- Pivot of a driving simulator's pedal. It turns with the pedal arm through 15°.
- Datum: the middle of the pedal, along the pivot's axis.
- The arm is 12 mm wide, with a 10 mm bore and an M5 set screw.
- On each side a bronze bush runs from 6.1 to 31.8 mm, with a 10.00 mm bore once fitted. The bracket walls hold the bushes at 27 to 32 mm.
- On one side an angle sensor's magnet hub, with a 10.02 mm bore, sits from 33 to 42 mm. Nothing may pass 43 mm there.
- The driver may stand on the brake: about 2.7 kN on the pivot.
- The sensor shows any play as a jump in the signal.
- 20 a year.

The pin has to turn freely in bronze and still not rattle, so its diameter matters most. Ground to 9.95 mm, it has 0.05 mm of play in the fitted bushes.

For the load I count the pin as held only by the bracket walls, 59 mm apart: 2,700 × 0.059 / 4 = 40 N m, and 40,000 / 97 = 410 MPa. Mild steel would bend. Hardened shaft takes this, and its surface also resists wear from the bronze.

The length is 70 mm, placed off centre from −41 to +29 mm. The long end fills 8 of the 9 mm of the magnet hub and stays clear of the sensor's floor. The short end still lies in 23 mm of its bush and does not stick out.

It is cut from bar and ground. A 0.5 mm chamfer at both ends leads it through the bushes.

The part in FreeCAD (millimetres):

```python
"""Pedal pin, along z. Its long end is z = 0, which lies at -41 mm from the pedal's middle."""

import FreeCAD as App
import Part
from FreeCAD import Vector

LEAD_IN = 0.5  # chamfer on turned edges and seats
PEDAL_PIN = (9.95, 70)  # 0.05 of play once the bushes are pressed in


def make_ring(bore, outside, width):
    """A washer, bush or bearing ring on z = 0; without a bore, a dowel."""
    ring = Part.makeCylinder(outside / 2, width)
    if bore:
        return ring.cut(Part.makeCylinder(bore / 2, width, Vector(0, 0, 0)))
    rims = [e for e in ring.Edges if isinstance(e.Curve, Part.Circle)]
    return ring.makeChamfer(LEAD_IN, rims)


result = make_ring(0, *PEDAL_PIN)
Part.show(result)
```
